A box-shaped support arm needs its rear side plate, which takes half the bending when a jack pushes up with 25 kN at the tip. Measured from the hinge axis and up from the arm's lower edge, it joins a round hub, 102 in diameter and 250 high, and at 740 a hexagon nut, 90 across flats and 122 high, with a corner toward the hinge. The plate's inner face is 38 from the arm's centre line. A spring bolt hangs inside the arm at 90 from the axis, with its grip 170 to 200 up, and a gloved hand must reach it through this plate. A lock eye 54 wide joins the outer face 100 up, at either 283 or 541 out. Eighty a year are needed.

The bending moment falls from the hinge to nothing at the jack, so the plate follows it: 250 mm high out to 440 mm, then sloping down to the nut's 122 mm. It is laser-cut from 10 mm S355.

Both ends are set by what they meet. At 38 mm off the centre line the hub's surface is 34 mm from the axis and the nut's flank is 30 mm short of its centre, so the plate runs from 34.1 to 709.9 mm and is welded at each end.

The hand hole is 100 x 110 mm, centred 115 out and 150 up, which takes in the whole grip. It sits where the moment is high, so I check it there: half of 25 kN x 0.675 m on the remaining strips gives about 115 MPa, even without help from the arm's top and bottom, and the shear across the hole adds about 20. The 25 mm corners avoid sharp notches.

CAD program (CadQuery, mm):

```python
"""Rear side plate of the arm; a hand reaches the spring bolt through it. x runs out from the hinge axis, y up from the lower edge."""

import cadquery as cq

WAY_R = 25
ARM_L = 740
ARM_H = 250
ARM_T = 10
ARM_KNEE = 440
NUT_H = 122
WEB_START, WEB_END = 34.1, ARM_L - 30.1
HAND_HOLE = (100, 110)
HAND_HOLE_AT = (115, 150)


def make_arm_web():
    return (
        cq.Workplane("XY")
        .polyline([(WEB_START, 0), (WEB_END, 0), (WEB_END, NUT_H), (ARM_KNEE, ARM_H), (WEB_START, ARM_H)])
        .close()
        .extrude(ARM_T)
    )


hand_hole = (
    cq.Workplane("XY")
    .center(*HAND_HOLE_AT)
    .rect(*HAND_HOLE)
    .extrude(ARM_T)
    .edges("|Z")
    .fillet(WAY_R)
)

result = make_arm_web().cut(hand_hole)
```
